During packing and transport, the threaded end of a steel rod needs a guard against knocks. The thread is M10 × 1.25, 22 mm long, with a 1 mm chamfer at the tip; a nut 6 mm thick and 17 mm across flats is already run up to its root, leaving 16 mm bare. The guard goes on and comes off by hand, without turning, and must not fall off in the box. Forty thousand are needed each year.

A soft cap that grips by its own stretch needs no thread and pulls straight off. I mould it in TPE on a core pin.

The inside is 9.8 mm at the mouth and narrows with the 0.5 degree draft to about 9.5 mm at the closed end. On a 10 mm thread that is a stretch of 2 to 5%, and more where the tip presses into the rounded end. The draft that frees the core therefore adds to the grip.

The cap is 17 mm long with a room of 15.9 mm, so it covers the bare thread to within 0.5 mm of the nut. The wall and the end are 1.1 mm thick. The closed end is rounded R4 outside and R2.9 inside, which keeps the wall even round the corner. A 0.3 mm chamfer at the mouth helps it start over the rod.

The part in CadQuery (millimetres):

```python
"""Thread protector."""

import math
import cadquery as cq

EDGE = 0.3  # broken edges and small lead-ins
DRAFT = 0.5
PROTECTOR_D = 12
PROTECTOR_L = 17
PROTECTOR_WALL = 1.1
PROTECTOR_R = 4


def tan(degrees):
    return math.tan(math.radians(degrees))


def drafted(d, length):
    """What a moulded diameter grows to over that length toward the open end."""
    return d + 2 * length * tan(DRAFT)


def taper(d0, z0, d1, z1):
    return (
        cq.Workplane("XZ")
        .polyline([(0, z0), (d0 / 2, z0), (d1 / 2, z1), (0, z1)])
        .close()
        .revolve(360, (0, 0, 0), (0, 1, 0))
    )


top_d = drafted(PROTECTOR_D, -PROTECTOR_L)
room_l = PROTECTOR_L - PROTECTOR_WALL
room_d = PROTECTOR_D - 2 * PROTECTOR_WALL
room_top_d = drafted(room_d, -room_l)

room = (
    taper(room_d, 0, room_top_d, room_l)
    .faces(">Z").edges().fillet(PROTECTOR_R - PROTECTOR_WALL)
)
protector = (
    taper(PROTECTOR_D, 0, top_d, PROTECTOR_L)
    .faces(">Z").edges().fillet(PROTECTOR_R)
    .cut(room)
    .faces("<Z").edges(cq.selectors.RadiusNthSelector(0)).chamfer(EDGE)
)

result = protector
```
